Under a field robot's tail hangs a 7 kg battery, 276 mm wide, 140 mm long and 155 mm high, which must come out backward. This piece carries it. Datum: the middle of the battery's lower front edge. Four M8 nuts in the frame lie 118.5 mm to each side, 25 and 95 mm behind the datum, with their faces 316.5 mm above it. A cross rail fills the space from 120 mm back and 238 mm up. A 40 mm wide strap lies on the battery's top, reaches through to its front, and is screwed on behind with two M5, 170 mm to each side and 115 mm up. A solar charger, 130 × 100 × 30 mm with two M4 screws 108 mm apart, and three isolators with M16 bushes, handles to the rear, go here too. Reckon with three times the weight on bumps, and with mud. Yearly need: 25.

One folded sheet can do all of this without a weld or a tool of its own. I use 1.9 mm 5052, laser cut, bent and powder coated.

A front wall stops the battery, and two sides, 278 mm apart inside, guide it with 1 mm of play each. It slides on two ledges instead of a floor, so mud falls through. At three times its weight each ledge takes 103 N, about 18 mm from its bend: 24 MPa.

The sides rise to inward tabs for the M8 bolts. Holes of 12 mm in the ledges let a key reach those bolts. The tall part ends 6 mm ahead of the cross rail, and the rest stays 8 mm below it.

Behind, the sides turn outward into wings that carry the isolators and the strap's clinch nuts. The strap's tongue enters a slot in the front wall. The charger sits on that wall above the battery, and windows in the sides let the leads through.

The model, in CadQuery:

```python
"""Battery tray. A front wall, and two sides with tabs for the frame, ledges that the battery slides out on, and wings for the isolators. Origin: on the tray's front face, 1.9 ahead of the brief's datum and level with the ledges; y points up, z to the rear."""

import math
import cadquery as cq

THIN = 1.9
BEND_R = 2  # inside radius
CLEAR = {3: 3.4, 4: 4.5, 5: 5.5, 6: 6.6, 8: 9, 10: 11}
CLINCH = {5: (6.4, 8.7, 2), 6: (8.7, 11, 4)}  # hole, body, height
RIVET_NUT_HEAD = 1.5
SIDES = (-1, 1)
FRAME_TOP = 1238
FRAME_REAR = 1300
RAIL = 40
REAR_RAIL_H = 80
SPINE_HALF = 131
SPINE_RAIL_W = 25
SPINE_SCREW_X = SPINE_HALF - SPINE_RAIL_W / 2
DOCK_HOLE = 16.5
BATTERY, BATTERY_FRONT, BATTERY_FLOOR = (276, 140, 155), 1140, 920  # its size, and the datum's place: behind the robot's front axle, and above the ground
BATTERY_TRAY_HALF = BATTERY[0] / 2 + 1
BATTERY_BOLT_Y = (1165, 1235)
BATTERY_LEDGE, BATTERY_WING, WING_X = 34, 54, 170
STRAP_W, STRAP_Z = 40, 1035
CHARGER, CHARGER_Z = (130, 100, 30), 1160
BREAKERS = {"Main breaker": (WING_X, 1122), "Charge breaker": (WING_X, 1075), "Panel isolator": (-WING_X, 1122)}
MODULE_EAR = 8


def flange(origin, x_dir, normal, length, reach):
    """A flange with its bend. The origin is on the bend's axis, the flange runs along x_dir, and the normal is along the bend."""
    inner, outer = BEND_R, BEND_R + THIN
    c = math.sqrt(0.5)
    return (
        cq.Workplane(cq.Plane(origin, x_dir, normal))
        .moveTo(-outer, 0)
        .threePointArc((-outer * c, outer * c), (0, outer))
        .lineTo(reach, outer)
        .lineTo(reach, inner)
        .lineTo(0, inner)
        .threePointArc((-inner * c, inner * c), (-inner, 0))
        .close()
        .extrude(length)
    )


def oblong(plane, origin, x0, x1, y0, y1):
    """A window's block, one sheet thick."""
    return (
        cq.Workplane(plane, origin=origin)
        .moveTo((x0 + x1) / 2, (y0 + y1) / 2)
        .rect(x1 - x0, y1 - y0)
        .extrude(THIN)
    )


def drills(plane, origin, points, d):
    return cq.Workplane(plane, origin=origin).pushPoints(points).circle(d / 2).extrude(THIN)


r = BEND_R
low = THIN + r  # where the sides' flats begin
half, top, deep = BATTERY_TRAY_HALF - r, FRAME_TOP - RIVET_NUT_HEAD - BATTERY_FLOOR - THIN - r, BATTERY[1] - r
wing, tab = FRAME_TOP - REAR_RAIL_H - BATTERY_FLOOR - 8, FRAME_REAR - RAIL - BATTERY_FRONT - 8 + low  # both end short of the rear rail
bolts = [(SPINE_SCREW_X, y - BATTERY_FRONT + THIN) for y in BATTERY_BOLT_Y]

# One side, with its half of the front wall
front = flange((half, top - 4, low), (-1, 0, 0), (0, -1, 0), top - 4 - (r + 4), half)
side = (
    cq.Workplane("YZ", origin=(BATTERY_TRAY_HALF, 0, 0))
    .polyline([
        (r + 4, low),
        (r, low + 4),
        (r, deep - 4),
        (r + 4, deep),
        (wing, deep),
        (wing, tab),
        (top, tab),
        (top, low + 4),
        (top - 4, low),
    ])
    .close()
    .extrude(THIN)
    .edges(cq.selectors.NearestToPointSelector((BATTERY_TRAY_HALF + THIN / 2, wing, tab)))
    .fillet(4)
    .cut(
        oblong("YZ", (BATTERY_TRAY_HALF, 0, 0), BATTERY[2] + 10, top - 25, low + 18, tab - 22)
        .edges("|X")
        .fillet(15)
    )
)
frame_tab = (
    flange((half, top, tab), (-1, 0, 0), (0, 0, -1), tab - low - 4, BATTERY_LEDGE)
    .edges("|Y")
    .fillet(4)
    .cut(drills("XZ", (0, top + r + THIN, 0), bolts, CLEAR[8]))
)
# the key reaches the tab's bolts through the ledge
ledge = (
    flange((half, r, low + 4), (-1, 0, 0), (0, 0, 1), deep - low - 8, BATTERY_LEDGE)
    .edges("|Y")
    .fillet(4)
    .cut(drills("XZ", (0, 0, 0), bolts, 12))
)
isolator_wing = (
    flange((BATTERY_TRAY_HALF + THIN + r, wing, deep), (1, 0, 0), (0, -1, 0), wing - (r + 4), BATTERY_WING)
    .edges("|Z")
    .fillet(10)
)
tray = (
    side.union(front)
    .union(frame_tab)
    .union(ledge)
    .union(isolator_wing)
    .mirror("YZ", union=True)
)

# Front wall: strap slot, window and charger screws
slot = oblong("XY", (0, 0, 0), -STRAP_W / 2 - 1, STRAP_W / 2 + 1, BATTERY[2] - 2, BATTERY[2] + THIN + 0.3).edges("|Z").fillet(1)
window = oblong("XY", (0, 0, 0), 45 - half, half - 45, 35, BATTERY[2] - 35).edges("|Z").fillet(20)
charger_screws = [(s * (CHARGER[1] + MODULE_EAR) / 2, CHARGER_Z - BATTERY_FLOOR) for s in SIDES]
tray = tray.cut(slot).cut(window).cut(drills("XY", (0, 0, 0), charger_screws, CLEAR[4]))

# Wings: switches and the strap's clinch nuts
switches = [(-x, z - BATTERY_FLOOR) for x, z in BREAKERS.values()]
nuts = [(s * WING_X, STRAP_Z - BATTERY_FLOOR) for s in SIDES]
tray = (
    tray.cut(drills("XY", (0, 0, BATTERY[1]), switches, DOCK_HOLE))
    .cut(drills("XY", (0, 0, BATTERY[1]), nuts, CLINCH[5][0]))
)

result = tray
```
